Closing the rear of a joint motor, this part holds the rotor's rear bearing and carries the driver board, whose heat it must lead into the housing. Measure from the housing's rear face. The housing is 106 mm outside and 94 mm in the bore, with four M3 threads on a 100 mm circle. The bearing, 24 mm outside and 5 mm wide, starts 0.5 mm ahead of that face and must slide under a wave spring that has a 20 mm bore, is 1 mm thick when fitted and pushes with 20 N. The windings end 2 mm ahead of the face. A 20 mm ring magnet on the rotor reaches from the face to 2.5 mm behind it. The board is 86 mm across, has three screw holes on 79 mm, and its front lies 5 mm behind the face. Three motor leads of 3.5 mm pass through, about 34 mm from the axis. Yearly need: 3,000.

The bearing's seat has to be true to the housing's bore, so both diameters are turned in 6061, which also conducts the board's heat well.

A 93.96 mm spigot, 1.5 mm long, centres the shield and stays 0.5 mm clear of the windings. The bearing's bore is 24.02 mm, so the outer ring can float, and it is 6 mm deep: 5 for the bearing and 1 for the spring. A hub of 28 mm leaves a 2 mm wall round it. The 21 mm hole behind passes the magnet and leaves a ledge for the spring. But the spring's last 0.5 mm lies round the magnet, and with 20 mm each there is no gap between them: the spring would rub on the turning magnet. No shape of the shield can part them, because the bearing ends only 0.5 mm ahead of the magnet and the spring takes 1 mm. So the motor's designer is asked for another spring, 21 mm in the bore and 23.6 mm outside, with the same 20 N at 1 mm; its narrower ring takes a slightly thicker strip. The 20 mm one must not be fitted. In the 24.02 mm bore the new spring can lie 0.21 mm off centre, which still leaves 0.29 mm to the magnet. The shield is drawn for it: the bore keeps 1 mm for the spring, and the ledge begins at the same 21 mm.

The web is 3.5 mm thick. From its back rises a rim, 3 mm high and 6 mm wide, that the board's edge is screwed to. This is the path for the heat, and it leaves 3 mm of room under the board. A 2 mm flange lies on the housing, with clearance holes over its four threads. The leads pass through 4.5 mm holes.

The model, in CadQuery:

```python
"""Hip end shield. The rear bearing floats in it on a wave spring. Its rim carries the driver board, which it cools.
The housing's rear face lies at z = -63, and what is behind it lies toward -z."""

import math
import cadquery as cq

CLEARANCE = {2: 2.4, 2.5: 2.9, 3: 3.4, 4: 4.5, 5: 5.5, 6: 6.6, 8: 9}
LEAD_IN = 0.5
EDGE = 0.3
SLIP = 0.04
DOWEL_PLAY = 0.02
BEARINGS = {"686": (6, 13, 5), "688": (8, 16, 5), "6802": (15, 24, 5), "6902": (15, 28, 7)}  # bore, outside, width


def ring(d, count, start=0, about=(0, 0)):
    """Points on a pitch circle."""
    return [(about[0] + d / 2 * math.cos(a), about[1] + d / 2 * math.sin(a)) for a in (math.radians(start + 360 * k / count) for k in range(count))]


WAVE = 1  # the wave spring as fitted; its bore is 21, to clear the 20 mm ring magnet

# The drive's sizes
housing_d, stator_d = 106, 94
lip, cross_width, gear_length, front_shield = 3, 8, 20, 3
stack, overhang = 20, 3
cap_m, cap_pcd = 3, 100
board, board_m, board_pcd, board_screws = 86, 2.5, 79, 3
phases, phase_at, wire_row = 3.5, 35, (3, 13.5)

# The levels that follow from them
gears_at = -lip - cross_width
gears_end = gears_at - gear_length
coils_at = gears_end - front_shield - 1
stack_end = coils_at - overhang - stack
housing_end = stack_end - overhang - 2
shield_end = housing_end - 2
board_at = shield_end - 3
rear_seat = shield_end + 1.5 + WAVE

cap_holes, board_holes = ring(cap_pcd, 4, 45), ring(board_pcd, board_screws, 90)
wire_holes = [(1 - phase_at + abs(k) * wire_row[0], k * wire_row[1]) for k in (-1, 0, 1)]

_, d, width = BEARINGS["6802"]
face, mouth, well = housing_end + 1.5, rear_seat + width, board_pcd - board_m - 2

# Radii of the turned profile
lip_r = (d - 3) / 2
seat_r = (d + DOWEL_PLAY) / 2
boss_r = (d + 4) / 2
spigot_r = (stator_d - SLIP) / 2
rim_r = housing_d / 2
board_r = (board + 0.8) / 2

shield = (
    cq.Workplane("XZ")
    .polyline([
        (lip_r, rear_seat - WAVE),
        (seat_r, rear_seat - WAVE),
        (seat_r, mouth - EDGE),
        (seat_r + EDGE, mouth),
        (boss_r - EDGE, mouth),
        (boss_r, mouth - EDGE),
        (boss_r, face),
        (spigot_r - LEAD_IN, face),
        (spigot_r, face - LEAD_IN),
        (spigot_r, housing_end),
        (rim_r - EDGE, housing_end),
        (rim_r, housing_end - EDGE),
        (rim_r, shield_end + EDGE),
        (rim_r - EDGE, shield_end),
        (board_r, shield_end),
        (board_r, board_at + LEAD_IN),
        (board_r - LEAD_IN, board_at),
        (well / 2, board_at),
        (well / 2, shield_end),
        (lip_r, shield_end),
    ])
    .close()
    .revolve(360, (0, 0), (0, 1))
)

front = cq.Workplane("XY", origin=(0, 0, face))
shield = shield.copyWorkplane(front).pushPoints(cap_holes).hole(CLEARANCE[cap_m])
shield = shield.copyWorkplane(front).pushPoints(board_holes).hole(board_m)
shield = shield.copyWorkplane(front).pushPoints(wire_holes).hole(phases + 1)

result = shield
```
